Where a drone's leg meets its skid, a fitting must join the two tubes. Take the crossing of their axes as datum and measure up the leg.

- Leg: 25 mm tube, square to the skid, its end 14 mm from the datum. It leans 20° from vertical.
- An M4 bolt passes through the leg at 30 mm, parallel to the skid.
- Skid: 20 mm aluminium tube with a 2.5 mm wall, which runs straight through and is bonded in.
- Load: 800 N vertically in a 3 g landing.
- The ground is 24 mm below the skid's axis; the fitting must not touch it.
- A foam sleeve on the skid, 48 mm outside and 232 mm long, begins 17 mm from the leg's axis. The aircraft stands on these sleeves, one to each leg.
- Wet grass, grit and salt.
- 240 are needed each year.

Everything here is round, so the fitting is one piece, turned to 31 mm from 32 mm 6061 bar, with two cross holes and a drain. At 15.5 mm radius it clears the foam by 1.5 mm.

The leg enters a 25.1 mm bore from the top, 42 mm up, and stands on a floor at 14 mm. Landing load thus passes from the tube's end into solid metal, and the M4 bolt only keeps the leg in. The wall round the leg is about 3 mm.

The skid passes through a 20.1 mm hole, which leaves 0.05 mm all round for adhesive. Nearly 4 mm of metal remains between it and the leg's floor. The bearing pressure is small: 800 N / (20 × 31) = 1.3 MPa.

The nose ends 16 mm past the skid's axis. With the lean it reaches 18.4 mm down, 5.6 mm clear of the ground while the foam is unloaded, and it is rounded by 7 mm so that it does not catch. A landing squeezes the foam, though, and bends the skid, as the foam's middle lies 133 mm from the leg's axis. Even if the leg holds it rigidly, the skid gives 800 × 133³ / (3 × 71,700 × 5,370) = 1.6 mm there. To keep the nose off the ground, the foam must therefore bear 800 N before it has sunk by 4 mm, which is at least 800 N / (232 × 26.5) = 0.13 MPa over its footprint, and more as the leg yields. Soft foam gives way further, so a firm grade must be chosen and the sink measured at the leg, on a whole skid, before the fitting is made. Anodising protects its outside. The leg's bore, however, is a blind cup: without a drain, salt water that runs down the leg would stand in it, with no way out below the bolt. A 6 mm drain is therefore drilled through its wall before anodising, on the side to which the leg leans, where the floor is lowest. A hole wholly above the floor would be shut by the leg, so the drain's axis lies level with the floor, 14 mm up. Its lower half makes a channel 3 mm deep, which passes under the leg's 2 mm wall and ends 7.5 mm from the leg's axis. Water thus runs out from inside the leg too, and the leg's end stays plain. Between drain and skid hole 3.3 mm of metal remains, and the leg still stands on 132 mm²: 800 N / 132 = 6 MPa. The fitting would also go on the wrong way round, so the drain must be turned to the side to which the leg leans before the adhesive sets.

CAD program (build123d, mm):

```python
"""Skid tee."""

from functools import cache
from build123d import *

LEAD_IN = 0.5  # chamfer at the leg's bore
LEG_FIT = 25.1
SKID_FIT = 20.1
TEE_D, TEE_NOSE, TEE_FLOOR, TEE_TOP, TEE_BOLT = 31, 16, 14, 42, 30
TEE_DRAIN, TEE_DRAIN_END = 6, 7.5  # the drain ends so far from the leg's axis, inside the leg's wall
MID = Align.CENTER
MAX = Align.MAX
DOWN = (MID, MID, MAX)


def facing(origin, way):
    """A place whose z points along way."""
    return Plane(origin=origin, z_dir=way).location


def drilled(d, depth):
    Cylinder(d / 2, depth, align=DOWN, mode=Mode.SUBTRACT)


def bored(d, depth):
    """A bore with its lead-in."""
    drilled(d, depth)
    Cone(d / 2, d / 2 + LEAD_IN, LEAD_IN, align=DOWN, mode=Mode.SUBTRACT)


def outline(points):
    """A closed outline; a third number at a corner is its radius."""
    with BuildSketch(mode=Mode.PRIVATE) as shape:
        with BuildLine():
            Polyline([p[:2] for p in points], close=True)
        make_face()
        for p in points:
            if len(p) > 2:
                fillet(shape.vertices().sort_by_distance((*p[:2], 0))[0], p[2])
    face = shape.face()
    return face if face.normal_at().Z > 0 else -face


def turned(points):
    """A body of revolution about z, from (radius, z) corners."""
    revolve(Plane.XZ * outline(points), Axis.Z)


def cross_hole(x, z, d, width):
    with Locations(facing((x, 0, z), (0, 1, 0))):
        Cylinder(d / 2, width, mode=Mode.SUBTRACT)


def tee_outside(d, nose, top):
    return [(0, -nose), (d / 2, -nose, 7), (d / 2, top - 4), (d / 2 - 1.5, top)]


@cache
def make_skid_tee():
    with BuildPart() as tee:
        turned([*tee_outside(TEE_D, TEE_NOSE, TEE_TOP), (0, TEE_TOP)])
        with Locations((0, 0, TEE_TOP)):
            bored(LEG_FIT, TEE_TOP - TEE_FLOOR)
        cross_hole(0, 0, SKID_FIT, 2 * TEE_D)
        cross_hole(0, TEE_BOLT, 4.1, 2 * TEE_D)
        with Locations(facing((-TEE_D, 0, TEE_FLOOR), (-1, 0, 0))):  # the leg leans to -x; the drain passes under its end
            drilled(TEE_DRAIN, TEE_D - TEE_DRAIN_END)
    return tee.part


result = make_skid_tee()
```
